Please design the cover for a floor duct that holds the supply cables of a track-mounted robot. It keeps mill scale and dropped parts off them and comes off for service. Datum: the duct's middle line, and the underside of its floor. The duct is an open steel channel, 230 mm wide outside and 2,698 mm long, and its side walls end 60 mm up. The near wall has three captive M6 nuts, 44 mm up, one at mid length and one 1,200 mm to either side. On the far side the track's cover and its screws leave room only to 120 mm from the middle line. The robot's cable tray passes overhead, so stay below 200 mm. It carries its own weight and the odd knock. 300 a year.

This is a shallow lid that grips over the duct's walls, laser-cut and folded from one S235 sheet, then painted.

The far side sets the sheet. Between the duct's wall at 115 mm and the limit at 120 mm there are 5 mm. Sheet of 3.04 mm with 1 mm of play takes 4 of them. The near flange lies flat on its wall, where the screws pull it tight, so all the play is on the far side and the lid still drops on easily.

Both flanges reach down to 32 mm and overlap the walls by 28 mm. The top's underside lies 4.5 mm above the walls' edges, which keeps them clear of the 4 mm inner bend radius. Three 7.5 mm holes in the near flange take the M6 screws and allow for error over 2.4 m. With no screws on the far side, the lid can be taken off from the near side alone.

CAD program (CadQuery, mm):

```python
"""Duct lid."""

import cadquery as cq

SHEET = 3.04
TROUGH_W = 230
TROUGH_H = 60
DUCT_X = (287, 2985)
LID_Z, LID_Y = TROUGH_H + 6, (-(TROUGH_W + SHEET) / 2, TROUGH_W / 2 + 2.5)
LID_DROP = 34
BEND_RADIUS = 4  # inside the bend


def rounded_block(grow, radius):
    """A block whose sides and top lie `grow` outside the sheet's middle."""
    return (
        cq.Workplane("XY", origin=(DUCT_X[0], LID_Y[0] - grow, LID_Z - LID_DROP))
        .box(
            DUCT_X[1] - DUCT_X[0],
            LID_Y[1] - LID_Y[0] + 2 * grow,
            LID_DROP + grow,
            centered=False,
        )
        .edges("|X and >Z")
        .fillet(radius)
    )


piece = rounded_block(SHEET / 2, BEND_RADIUS + SHEET).cut(
    rounded_block(-SHEET / 2, BEND_RADIUS)
)

screw_holes = (
    cq.Workplane("XZ", origin=(sum(DUCT_X) / 2, -TROUGH_W / 2, TROUGH_H - 16))
    .rarray(1200, 1, 3, 1)
    .circle(7.5 / 2)
    .extrude(3 * SHEET / 2, both=True)
)

result = piece.cut(screw_holes)
```
